The conveyor's tail shaft runs in two take-up bearings that slide lengthwise to tension the belt. Please design the guide on which a bearing housing slides; one runs above and one below each housing.

Take the face of the upright anchor plate as datum. The housing's middle moves between 145 and 205 mm from it. Its two grooves are 57 mm long, evenly about that middle, 12 mm wide and 6.5 mm deep, and their floors lie 89 mm apart, evenly about the shaft. The guides are held at the anchor plate only. The end wall of the machine stands 355 mm from that plate.

A threaded stud takes the belt's pull. The guides bear the weight, about 150 N a side for half the shaft, its wheels and the belt hanging there. The place is wet and alkaline, at 65 °C. We build 40 machines a year with four guides each, so 160.

This is a straight rail, held at one end, that fits a 12 mm groove and carries 150 N. Flat bar of 304, 10 × 20 mm, does this with one saw cut at each end, and it is welded to the anchor plate.

The 10 mm side leaves 1 mm on each side in the groove, so the bar needs no machining. The two bars are set 89.5 mm apart, which gives the housing 0.25 mm of play above and below.

The bar stands on edge. With the bearing right out, the lower one has a lever of 205 mm: 150 × 205 / 667 mm³ = 46 MPa, and it sags about 0.3 mm. A 10 mm square bar would sag eight times as much.

The grooves' far end reaches 233 mm from the plate. At 290 mm the bar fills them over their full length in every position, and still ends 65 mm short of the end wall.

The part in CadQuery (millimetres):

```python
"""Take-up guide, drawn standing on its welded end: z = 0 is the anchor plate's face, and y is upright in the machine."""

import cadquery as cq

TAKE_UP_GUIDE = (10, 20, 290)

result = cq.Workplane("XY").box(*TAKE_UP_GUIDE, centered=(True, True, False))
```
